Twelve uprights stand in facing pairs on a food machine's deck, to hold clear guard panes and the tubes that carry dosing units. Each stands on a welded flange 8 mm thick, whose four M8 screws have 13 mm heads at 30 mm either way from the axis, and is closed by a 3 mm cap; the whole stack is 850 mm high. A 45 mm round cross tube comes in from one side, with its axis 450 mm above the deck, and ends 10 mm short of the upright's axis. Pane brackets will be cut to suit. Expect 300 N down from the tube and 300 N sideways at the top. The yearly need is 144.

Flange and cap take 11 of the 850 mm, so the post is 839 mm long. The screw heads leave a clear radius of 35.9 mm. A 60 mm tube fits inside that with almost 6 mm for the weld, and is wide enough to take a 45 mm tube through its side.

With a 3 mm wall the section modulus is 7,300 mm³. The sideways 300 N at the top gives 300 × 839 / 7,300 = 34.5 N/mm² at the foot. The hole for the cross tube, 397 mm below the post's top, leaves about 2,750 mm³, which gives 300 × 397 / 2,750 = 43 N/mm² even if the welded tube adds nothing. Stainless 304 yields at about 200 N/mm² and bears both easily.

The post is sawn from stock tube. One hole of 45.25 mm is drilled through one wall only, 442 mm above the post's lower end. The cross tube plugs in and locates itself for welding, so its end needs no saddle cut, and the far wall stays whole. One drawing serves both sides of the deck, since the facing post is simply turned round.

The part in FreeCAD (millimetres):

```python
"""Post. Its lower end lies on z = 0, which is the flange's top, 8 above the deck; DECK_Z and CROSS_Z count from the floor."""

import FreeCAD as App
import Part
from FreeCAD import Vector

DECK_Z = 1900
POST_D, POST_WALL, GUARD_H, CAP_T = 60, 3, 850, 3
FLANGE_T = 8
CROSS_D = 45
CROSS_Z = 2350
CROSS_IN = 10
BACK = Vector(0, 1, 0)

POST_Z = DECK_Z + FLANGE_T

post = Part.makeCylinder(POST_D / 2, GUARD_H - FLANGE_T - CAP_T)
bore = Part.makeCylinder(POST_D / 2 - POST_WALL, GUARD_H)
cross_hole = Part.makeCylinder((CROSS_D + 0.25) / 2, POST_D / 2, Vector(0, CROSS_IN, CROSS_Z - POST_Z), BACK)

result = post.cut(bore).cut(cross_hole)
Part.show(result)
```
